A helper walks in front of the machine and steadies it with one hand. Design what that hand holds.

It is carried by two aluminium clamps on a horizontal rail, 226 mm apart between centres. Take the rail's axis as datum. Each clamp offers a flat face, 40 mm along the rail by 32 mm, 24 mm from the axis. The faces look downward and forward, 36 degrees from straight down.

Behind the grip sits an instrument, 86 mm wide and central. It reaches 53 mm ahead of the rail's axis with its screw heads, and lies from 63 to 145 mm below it. Don't touch it.

The hand pulls upward with up to 400 N, not always in the middle. The machine is used indoors, and the grip should feel smooth and show no loose joints. We need one.

A single bent tube gives a round grip and two legs with no joint between them. I use 6061-T6, 25 mm outside with a 2 mm wall, which fills the hand and stands inside the clamp faces, with room for the weld. The legs butt against those faces and are welded round.

The bar lies 180 mm from the rail's axis along the 36 degree lean, so 106 mm ahead of it. That leaves 40 mm between bar and instrument for the fingers, which are about 20 mm thick. At 138 mm the bar would clear the instrument by only 16 mm: enough not to touch, but a hand couldn't close round the bar in the middle, and might be pinched against the instrument.

Bends of 56 mm radius can be made on a mandrel without flattening, and leave 114 mm of straight grip, one hand's width. They stretch the tube's outside by 12.5 / 56, or 22%, which would crack it in T6. So it is bent in the softer T4 temper, and aged to T6 before it is welded.

If one leg takes the whole pull, 400 × sin 36° × 156 mm is 37 N m at the weld. The tube then sees about 48 MPa, which 6061 bears even where welding has softened it.

CAD program (CadQuery, mm):

```python
"""Handle, drawn flat: the rail's axis is the x axis, and the legs run toward -y, the way that the clamp faces look."""

import cadquery as cq

TUBE = 25
TUBE_WALL = 2
HANDLE_X = 113
HANDLE_DROP = 180  # leaves 40 for the fingers between bar and instrument
HANDLE_BEND = 56
HANDLE_FOOT = 24

HANDLE_PATH = (
    cq.Workplane("XY")
    .moveTo(-HANDLE_X, -HANDLE_FOOT)
    .lineTo(-HANDLE_X, -HANDLE_DROP + HANDLE_BEND)
    .tangentArcPoint((-HANDLE_X + HANDLE_BEND, -HANDLE_DROP), relative=False)
    .lineTo(HANDLE_X - HANDLE_BEND, -HANDLE_DROP)
    .tangentArcPoint((HANDLE_X, -HANDLE_DROP + HANDLE_BEND), relative=False)
    .lineTo(HANDLE_X, -HANDLE_FOOT)
    .wire()
)


def make_handle():
    return (
        cq.Workplane("XZ", origin=(-HANDLE_X, -HANDLE_FOOT, 0))
        .circle(TUBE / 2)
        .circle(TUBE / 2 - TUBE_WALL)
        .sweep(HANDLE_PATH)
    )


result = make_handle()
```
